A pickup's inner set must be sealed against oil mist at 130 °C and held rigidly to its steel bracket.

Datum: midpoint between the screw holes; y toward the flywheel, z = 0 in the middle of the bracket.
- Bracket, 1.5 mm thick: ears at x ±16 stay free for M5 pan heads, 9.5 mm across, and 9 mm bosses. Legs reach x ±12.6 and the yoke y -12.4.
- Bobbin: y -11.8 to 4.8, up to 14 mm wide, ±4 mm high; its widest cheek lies at y -5.6 to -2.9. Coil 7.9 mm across.
- Pole pin, 4 mm, ends at y 6.8 and must be bare at the tip; the flywheel's strip passes at y 7.5.
- Magnet, 6 mm across and 3 mm thick, in the bobbin's cup behind the pole pin, at y -9.8 to -6.8.
- Two 2 mm leads, soldered to posts at x ±3.8, y -4.25, leave toward -z.
- The fine coil wire must not shift or break while the part is made.
- 20,000 a year.

Sealing and fixing in one step means moulding the body round the finished inner set, in PBT-GF30, parted at the bracket's mid-plane.

The main block is 22 mm wide, which just clears the screw heads at x = 11.25, and ±6.2 mm high. In front, a 17 mm nose, ±4.8 mm high, covers the coil by 0.85 mm and stops at y = 6, so the pole stands 0.8 mm proud and the plastic stays clear of the strip. A low heel, 28 mm wide, wraps the bracket's legs with 1.4 mm outside them.

Each lead leaves through a 4.8 mm boss that runs to z = -13, so the solder joint and the start of the insulation are buried. Two pockets, 2.2 x 7.5 mm, are left by cores from -z, the leads' side; these nest the ends of the bobbin's wide cheek and steady it against the melt. The cheek's ends stay bare there, so the seal must be tested. Outer faces have 2° of draft.

The model, in CadQuery:

```python
"""Pickup body."""

import math
import cadquery as cq

DRAFT = 0.6
EAR_PITCH, EAR_R, EAR_HOLE, EAR_SLOT, EAR_SLOPE, BRACKET_T = 32, 6, 5.4, 6.2, 9, 1.5  # for M5 pan-head screws (ISO 7045) on 9 mm bosses; the slot sets the gap
JAW_X, JAW_Y, LEG_X, YOKE_Y = 7.4, -0.6, (9.5, 12.6), -12.4  # the bracket inside the body
BODY_W, BODY_Y, BODY_H, BODY_CORNER, BODY_BEVEL = 22, (-13.5, 0.5), 6.2, 2.8, 2
NOSE_W, NOSE_Y, NOSE_H = 17, 6, 4.8
HEEL_W, HEEL_Y, HEEL_H = 28, (-13.5, -6), 2
POLE_D, POLE_TIP, POLE_BEVEL, POLE_HEAD = 4, 6.8, 0.3, (5.6, 1.2)
MAGNET_D, MAGNET_L = 6, 3
BOBBIN_Y, BOBBIN_W, BOBBIN_H, BOBBIN_D, CHEEKS = (-5.6, 4.8), (14, 11), 4, 5.9, (2.7, 0.9)  # rear and front cheek
CUP_W = 10
CUP_Y = -11.8
CUP_BORE = 6.2
PICKUP_COIL_D = 7.9  # 850 turns of 0.06 wire, taped over with their ends: 112 ohm, over 1 V at 500 rpm
POST_D, POST_L, POST_IN, POST_X, POST_COLLAR = 1.1, 8.5, 2.8, 3.8, (2, 0.5)
BOSS_D, BOSS_END, LAP = 4.8, 13, 2  # the leads are soldered along the posts' ends and moulded in
POCKET_X, POCKET_Y, POCKET_TOP = (6.4, 8.6), (-9, -1.5), 3.2  # cored from -z; the cores nest the bobbin's rear cheek during the shot
MAGNET_Y = BOBBIN_Y[0] - POLE_HEAD[1] - MAGNET_L
POST_Y = BOBBIN_Y[0] + CHEEKS[0] / 2
LEAD_D = 2


def turned(profile, plane, origin):
    """A solid about the plane's y axis from its (radius, height) outline."""
    return cq.Workplane(plane, origin=origin).polyline(profile).close().revolve(360, (0, 0, 0), (0, 1, 0))


def rod_along_y(diameter, start, end):
    return cq.Workplane("XZ", origin=(0, end, 0)).circle(diameter / 2).extrude(end - start)


def make_pickup_bracket():
    slope = math.radians(EAR_SLOPE)
    tangent = (EAR_PITCH / 2 - EAR_R * math.sin(slope), EAR_R * math.cos(slope))
    jaw_y = tangent[1] - (tangent[0] - JAW_X) * math.tan(slope)
    return (
        cq.Workplane("XY", origin=(0, 0, -BRACKET_T / 2))
        .moveTo(0, YOKE_Y)
        .lineTo(LEG_X[1], YOKE_Y)
        .lineTo(LEG_X[1], -EAR_R)
        .lineTo(EAR_PITCH / 2, -EAR_R)
        .threePointArc((EAR_PITCH / 2 + EAR_R, 0), tangent)
        .lineTo(JAW_X, jaw_y)
        .lineTo(JAW_X, JAW_Y)
        .lineTo(LEG_X[0], JAW_Y)
        .lineTo(LEG_X[0], MAGNET_Y)
        .lineTo(0, MAGNET_Y)
        .close()
        .extrude(BRACKET_T)
        .edges("|Z")
        .filter(lambda e: 1 < e.Center().x < LEG_X[1] + 0.1)
        .fillet(BRACKET_T / 2)
        .mirror("YZ", union=True)
        .pushPoints([(EAR_PITCH / 2, 0)])
        .circle(EAR_HOLE / 2)
        .cutThruAll()
        .pushPoints([(-EAR_PITCH / 2, 0)])
        .slot2D(EAR_SLOT, EAR_HOLE, 90)
        .cutThruAll()
    )


def make_pole_pin():
    (d, h), length = POLE_HEAD, POLE_TIP - BOBBIN_Y[0]
    profile = [(0, -h), (d / 2, -h), (d / 2, 0), (POLE_D / 2, 0), (POLE_D / 2, length - POLE_BEVEL), (POLE_D / 2 - POLE_BEVEL, length), (0, length)]
    return turned(profile, "XY", (0, BOBBIN_Y[0], 0))


def make_solder_post(origin):
    d, h = POST_COLLAR
    profile = [(0, POST_IN - POST_L), (POST_D / 2, POST_IN - POST_L), (POST_D / 2, -h), (d / 2, -h), (d / 2, 0), (POST_D / 2, 0), (POST_D / 2, POST_IN), (0, POST_IN)]
    return turned(profile, "XZ", origin)


def rounded(width, length, corner):
    return cq.Sketch().rect(width, length).vertices().fillet(corner)


def drafted(width, y, height, corner=0, bevel=0, edge=0, draft=DRAFT):
    """A block from y[0] to y[1] that tapers both ways from z = 0."""
    block = cq.Workplane("XY", origin=(0, sum(y) / 2, 0))
    if corner:
        block = block.placeSketch(rounded(width, y[1] - y[0], corner))
    else:
        block = block.rect(width, y[1] - y[0])
    block = block.extrude(height, taper=draft)
    if bevel:
        block = block.faces(">Z").edges().chamfer(bevel)
    if edge:
        block = (
            block.edges()
            .filter(lambda e: e.BoundingBox().zmin > 0.1 and e.BoundingBox().zlen < 0.1)
            .fillet(edge)
        )
    return block.mirror("XY", union=True)


POSTS = [(x, POST_Y, -BOBBIN_H) for x in (-POST_X, POST_X)]
LEAD_ENDS = (BOBBIN_H - BOSS_END, POST_IN - POST_L + LAP)


def spool():
    return (
        drafted(CUP_W, (CUP_Y, POST_Y), BOBBIN_H)
        .union(drafted(BOBBIN_W[0], (BOBBIN_Y[0], BOBBIN_Y[0] + CHEEKS[0]), BOBBIN_H))
        .union(drafted(BOBBIN_W[1], (BOBBIN_Y[1] - CHEEKS[1], BOBBIN_Y[1]), BOBBIN_H))
        .union(rod_along_y(BOBBIN_D, *BOBBIN_Y))
        .cut(rod_along_y(CUP_BORE, CUP_Y, MAGNET_Y))
    )


def pickup_insert():
    """All that the pickup's body is moulded round, as one solid: pole pin and magnet are shut in between bobbin and yoke."""
    insert = (
        spool()
        .union(make_pickup_bracket())
        .union(make_pole_pin())
        .union(rod_along_y(MAGNET_D, MAGNET_Y, MAGNET_Y + MAGNET_L))
        .union(rod_along_y(PICKUP_COIL_D, POST_Y, BOBBIN_Y[1] - CHEEKS[1] / 2))
    )
    for post in POSTS:
        lead = (
            cq.Workplane("XY", origin=post)
            .workplane(offset=LEAD_ENDS[0])
            .circle(LEAD_D / 2)
            .extrude(LEAD_ENDS[1] - LEAD_ENDS[0])
        )
        insert = insert.union(make_solder_post(post)).union(lead)
    return insert


def pockets():
    return (
        cq.Workplane("XY", origin=(sum(POCKET_X) / 2, sum(POCKET_Y) / 2, -BODY_H))
        .placeSketch(rounded(POCKET_X[1] - POCKET_X[0], POCKET_Y[1] - POCKET_Y[0], 0.6))
        .extrude(BODY_H + POCKET_TOP, taper=1)
        .mirror("YZ", union=True)
    )


def make_pickup_body():
    body = (
        drafted(BODY_W, BODY_Y, BODY_H, corner=BODY_CORNER, bevel=BODY_BEVEL, edge=0.8, draft=2)
        .union(drafted(NOSE_W, (BODY_Y[1] - 4, NOSE_Y), NOSE_H, corner=1.2, edge=0.6, draft=2))
        .union(drafted(HEEL_W, HEEL_Y, HEEL_H, corner=1, edge=0.5, draft=2))
    )
    boss_l = BOSS_END - BOBBIN_H
    boss_tip = BOSS_D / 2 - boss_l * math.tan(math.radians(2))
    for post in POSTS:
        body = body.union(turned([(0, 0), (BOSS_D / 2, 0), (boss_tip, -boss_l), (0, -boss_l)], "XZ", post))
    return body.cut(pockets()).cut(pickup_insert())


result = make_pickup_body()
```
